- Roll control surface at the trailing edge of a 20 kg aircraft's wing; one piece fits left and right. 60 a year.
- Datum: the hinge line on the wing's top; x aft, z up, y from mid-length.
- The wing ends in an upright face at x 0, 20.4 mm deep, with a flat underside. Its trailing edge lies at x 76 and is 2 mm thick. The opening is 634 mm long.
- Hinge: fabric tape, bonded to the top and to the front face, 12 mm wide on each.
- Travel: 20° up and down.
- A 0.5 mm plastic sheet is bonded over the top.
- A control horn, 3 mm plate, stands at y 0; its foot reaches from x 15 to 39 and down to z -16.
- Torque: 0.83 N m in flight, 2 N m if the servo stalls.
- Outdoors, painted.

A light surface is wanted here, because its weight hangs behind the hinge. Cedar is light and bonds well to tape, sheet and horn. The wedge is sawn from bevelled strip, 630 mm long.

The front face slopes back from the hinge to x 10.5 at the underside. With the aileron 20° down, that lower corner still stands 2.9 mm behind the wing.

The top is cut 0.6 mm low for the sheet and its glue. Before the sheet goes on, four pockets are milled from above, leaving a 2 mm floor, 3 mm between the rows and 8 mm at the ends. They remove nearly half the wood, and the bonded sheet closes the section again, so it still resists twist.

The middle 36 mm stays solid round a 3.2 mm slot for the horn, where all the torque enters. Slot and pockets are symmetrical about mid-length, so one piece serves both wings.

The part in build123d (millimetres):

```python
"""Aileron."""

from bisect import bisect
from math import hypot, radians, tan
from build123d import *

LEFT, RIGHT = -1, 1
SIDES = (LEFT, RIGHT)
CUT = Mode.SUBTRACT
PLAY = 0.2  # of a tab in its slot
PLATE = 3
GLUE = 0.2  # bond line
SPAN = 3135
ROOT_Y = 95
WING_Z = 192  # underside
ROOT_TE, SWEEP, INCIDENCE = 800, 2.4, 2.3
EDGE = 1.0  # half thickness of a trailing edge
WING_ROWS = [(ROOT_Y, 450, 0, 33.5), (500, 456, 0, 33.2), (800, 461, 0, 33), (930, 466, 0, 33), (1052, 482, 0, 33), (1152, 503, 0, 31.1), (1252, 531, 0, 29),
             (1344, 563, 0, 26.7), (1431, 598, 0, 24), (1501, 633, 4, 20), (1535, 662, 15, 15.5), (1553, 691, 33, 11), (1563, 716, 56, 7), (SPAN / 2, 738, 80, 3)]
FOIL = [(0, 0, 1), (0.004, 0.12, 0.76), (0.015, 0.25, 0.53), (0.04, 0.44, 0.31), (0.08, 0.63, 0.16), (0.14, 0.81, 0.05), (0.22, 0.94, 0.005), (0.31, 1, 0),
        (0.41, 0.99, 0), (0.52, 0.92, 0), (0.64, 0.78, 0), (0.76, 0.555, 0), (0.88, 0.29, 0), (1, 0, 0)]
AILERON_Y, AILERON_LENGTH, AILERON_CHORD = 620, 630, 76
HINGE_GAP, AILERON_GAP = 0.8, 10.5  # at the top and at the bottom of the V under a hinge


def through(rows, x):
    """The row at x, on curves that pass through the given rows and never overshoot them."""
    k = min(max(bisect([r[0] for r in rows], x) - 1, 0), len(rows) - 2)
    rates = [[(v - u) / (b[0] - a[0]) for u, v in zip(a, b)] for a, b in zip(rows, rows[1:])]
    slopes = [rates[0], *([2 * p * q / (p + q) if p * q > 0 else 0 for p, q in zip(a, b)] for a, b in zip(rates, rates[1:])), rates[-1]]
    h = rows[k + 1][0] - rows[k][0]
    t = (x - rows[k][0]) / h
    return [(1 + 2 * t) * (1 - t) ** 2 * a + t * (1 - t) ** 2 * h * p + t * t * (3 - 2 * t) * b + t * t * (t - 1) * h * q
            for a, b, p, q in zip(rows[k], rows[k + 1], slopes[k], slopes[k + 1])][1:]


def patch(u0, u1, v0, v1, r=0, mode=Mode.ADD):
    """In a sketch: a rectangle between these limits, with corners of radius r."""
    with Locations(((u0 + u1) / 2, (v0 + v1) / 2)):
        if r:
            RectangleRounded(abs(u1 - u0), abs(v1 - v0), r, mode=mode)
        else:
            Rectangle(abs(u1 - u0), abs(v1 - v0), mode=mode)


def trailing_edge(y):
    return ROOT_TE + (y - ROOT_Y) * tan(radians(SWEEP))


def chord_z(x, y):
    """Height of the plane in which the upper and the lower skin meet."""
    return WING_Z + EDGE + (trailing_edge(y) - x) * tan(radians(INCIDENCE))


def inset_line(points, inset, side):
    """One side of an aerofoil from nose to tail, moved inward."""
    nose, tail = points[0][0], points[-1][0]
    moved = [(nose + inset, points[0][1])]
    for before, (u, v), after in zip(points, points[1:], points[2:] + points[-1:]):
        slope = side * (after[1] - before[1]) / (after[0] - before[0])
        shift = inset * (1 - 2 * (u - nose) / (tail - nose))
        moved.append((u + shift, v - side * (inset * hypot(1, slope) - shift * slope)))
    return moved


def wing_points(y, side, inset=0):
    """The upper (1) or lower (-1) side of the wing's section at y, as (x, z)."""
    nose, short, high = through(WING_ROWS, y)
    chord = trailing_edge(y) - short - nose
    drop = chord * tan(radians(INCIDENCE))
    points = []
    for u, upper, lower in FOIL:
        off = upper * high + EDGE * u ** 4 if side > 0 else (drop + EDGE) * (lower - 1) + u * drop
        points.append((nose + u * chord, chord_z(nose + u * chord, y) + off))
    return inset_line(points, inset, side) if inset else points


def wing_top(x, y, inset=0):
    return through(wing_points(y, 1, inset), x)[0]


def hinge_x(y):
    return trailing_edge(y) - AILERON_CHORD


HORN_Y = AILERON_Y + AILERON_LENGTH / 2
AILERON_Z = round(wing_top(hinge_x(HORN_Y), HORN_Y), 1)
AILERON_SECTION = [(HINGE_GAP, -0.2), (AILERON_GAP, WING_Z - AILERON_Z), (AILERON_CHORD, WING_Z - AILERON_Z), (AILERON_CHORD, WING_Z + 2 * EDGE - AILERON_Z)]
AILERON_SKIN = 0.5
AILERON_CORE = [(x, z - (AILERON_SKIN + GLUE / 2) * (k in (0, 3))) for k, (x, z) in enumerate(AILERON_SECTION)]
POCKETS = [(u, u + 20, side * 18, side * (AILERON_LENGTH / 2 - 8)) for u in (15, 38) for side in SIDES]
POCKET_FLOOR, POCKET_R = WING_Z + 2 - AILERON_Z, 8
HORN_FOOT = (15, 39, -16)  # from, to, down to

with BuildPart() as aileron:
    with BuildSketch(Plane.XZ):
        Polygon(AILERON_CORE, align=None)
    extrude(amount=AILERON_LENGTH / 2, both=True)
    with BuildSketch(Plane.XY.offset(POCKET_FLOOR)):
        for pocket in POCKETS:
            patch(*pocket, POCKET_R)
    extrude(amount=20, mode=CUT)
    with BuildSketch(Plane.XY.offset(HORN_FOOT[2])):  # the horn's slot
        with Locations(((HORN_FOOT[0] + HORN_FOOT[1]) / 2, 0)):
            SlotCenterToCenter(HORN_FOOT[1] - HORN_FOOT[0], PLATE + PLAY)
    extrude(amount=20, mode=CUT)

result = aileron.part
```
